Four uprights carry a robot arm above its cart's base; this is one of the rear pair.

1. It stands on a flat steel foot plate, which has a 12 mm hole under the post to vent it. Heights are from that plate, on the post's axis.
2. It ends under the arm's mounting plate, which slopes 15°, rising toward the rear, and crosses the axis at 708 mm.
3. On the way it passes through square openings of 30.4 mm in a shelf at 135 mm and in a 10 mm plate at 613 mm, and is joined to both.
4. The upper plate carries a push handle. A person leaning on it with 300 N, 356 mm behind the posts, bends the pair with 107 Nm.
5. Steel neighbours, indoor use, painted after joining.
6. Need: 600 a year.

All its neighbours are steel plates, so a welded S235 square tube is the simplest upright. 30 × 30 mm fits the openings with 0.4 mm of play.

The handle sets the wall. Half of 107 Nm is 53 Nm per post. With a 2 mm wall the section modulus is about 1.9 cm³, which gives 28 MPa, far under the 235 MPa yield. The spare strength is cheap stiffness for the arm above, and 2 mm is still easy to weld to thick plates.

Making it takes two saw cuts: one square, one at 15°. The post is 704 mm long on its front face and 712 on its rear, so the sloping plate bears on the tube all round and the weld has no gap to fill. There are no holes.

The model, in build123d:

```python
"""Rear post."""

import math
from build123d import *

DECK_Z, DECK_TILT = 978, 15  # the cart's top: its height over the floor, and its slope, which the arm's mounting plate shares; +y is the rear
BASE_HEIGHT = 152
SHOULDER_ABOVE_DECK = 69
BASE_Z = 145
BASE_T = 30
POST = (30, 2, 3)
POST_Y = (-35, 50)
COLUMN_FOOT = (176, 172, 10)
ARM_PLATE_T = 12
BASE_TOP = BASE_Z + BASE_T
ARM_PLATE_Z = SHOULDER_ABOVE_DECK - BASE_HEIGHT - ARM_PLATE_T


def post_length(y):
    tilt = math.radians(DECK_TILT)
    return DECK_Z + ARM_PLATE_Z / math.cos(tilt) + y * math.tan(tilt) - BASE_TOP - COLUMN_FOOT[2]


y = POST_Y[1]

side, wall, corner = POST
with BuildPart() as part:
    with BuildSketch():
        RectangleRounded(side, side, corner)
        RectangleRounded(side - 2 * wall, side - 2 * wall, corner - wall, mode=Mode.SUBTRACT)
    extrude(amount=post_length(y) + side)
    split(bisect_by=Plane(Pos(0, 0, post_length(y)) * Rot(DECK_TILT, 0, 0)), keep=Keep.BOTTOM)

result = part.part
```
